The lid of a card freezer box, 0.18 N in weight, hangs on this outer hinge ply and swings from shut to 202°, about a thousand times. Take the hinge axis, at the rear outer edge of the base's rim, as datum. The rear wall's bare face is 0.02 mm ahead of it and is free for gluing down to 49.67 mm below, where the base's covering bends; that covering then goes over the ply. With the lid shut, its finished top is 1.07 mm above the axis and its rear edge 0.70 mm ahead. The box's upright corners begin to round 65.045 mm either side of the middle. Another ply inside takes backward pulls. It works at -196 °C, shows on the outside, which is orange, and is needed 200,000 times a year.

The ply must bend in a narrow band and hold by glue on both sides of it. Kraft paper of 0.1 mm does both in one die-cut, creased piece, coated orange where it shows.

It runs up almost the whole rear wall, from 49.57 mm below the axis, so its bond there is far larger than the lid's weight needs. At the rim it has a crease of 0.6 mm radius. It then turns round the lid's rear edge at 0.7 mm radius, which matches the gap between edge and axis, and ends in a 13 mm lap on the top.

The width is 130.09 mm, so it stops where the upright corners begin to round. The lap on the lid has 13 x 130 = 1,690 mm² of glue. The crease is formed with the lid at 45°, within its swing.

The model, in build123d:

```python
"""Hinge strip. Up the bare rear wall under the wrap, creased at the rim, and over the lid's rear edge; its foot is the origin."""

from math import radians, tan
from build123d import *

BOARD = 0.8  # white-lined chipboard of base and lid: the thickest that leaves the vials their width and the lid its play
PAPER = 0.1  # wraps, hinge strip and the cloth of the inner hinge
STRIP = 0.25  # solid divider card, grain upright: the thickest that leaves ten standard cells in a row
GLUE = 0.02  # under all paper
SKIN = PAPER + GLUE
CELLS = 10
CELL = 12.7  # standard cryovial hole, clear between strips and from a strip to the turn-in
PITCH = CELL + STRIP
CORNER = 0.5  # radius of the upright corners
HEEL = 1.0  # inside radius of a wrap round the floor or top; it bridges the board's fold as it would an open score
FOOT = PAPER + HEEL  # where that radius ends
MARGIN = 0.1  # between a lap or stay and the folds above and below it
INSIDE = CELLS * PITCH - STRIP  # between the turn-ins
DEPTH = 50  # clear height of the standard cryobox
SEAT = 0.15  # between the rear rim and the lid's top, room for the inner hinge
FLOOR = SKIN + BOARD
RIM = FLOOR + DEPTH - SEAT
BASE_HALF = INSIDE / 2 + SKIN + BOARD  # to the outside of the board
LID_TOP = RIM + SEAT + BOARD + SKIN
OPEN = 45
SPINE = 0.7  # radius of the hinge strip over the lid's rear edge
CREASE = 0.6  # its radius at the rim
HINGE_WIDTH = 2 * (BASE_HALF - CORNER)
HINGE_LAP = 13  # of either ply on the lid
LAP_FOOT = FOOT + MARGIN
CREASE_RUN = CREASE * tan(radians(OPEN / 2))
HINGE_RUNS = (RIM - LAP_FOOT - CREASE_RUN, (CREASE, -OPEN), LID_TOP + GLUE - RIM - SPINE - CREASE_RUN, (SPINE, 90), HINGE_LAP)


def folded(start, heading, runs, thickness=PAPER):
    """Section of a folded sheet, along its left face. A run is a length, or a fold (radius, degrees to the left)."""
    at, way = Vector(start), Vector(heading)
    with BuildSketch() as section:
        with BuildLine():
            for run in runs:
                edge = JernArc(at, way, *run) if isinstance(run, tuple) else Line(at, at + way * run)
                at, way = edge @ 1, edge % 1
            offset(amount=thickness, side=Side.RIGHT)
        make_face()
    return section.sketch


start = (0, 0)
heading = (0, 1)
runs = HINGE_RUNS
width = HINGE_WIDTH
thickness = PAPER

with BuildPart() as sheet:
    with BuildSketch(Plane.XZ):
        add(folded(start, heading, runs, thickness))
    extrude(amount=width / 2, both=True)

result = sheet.part
```
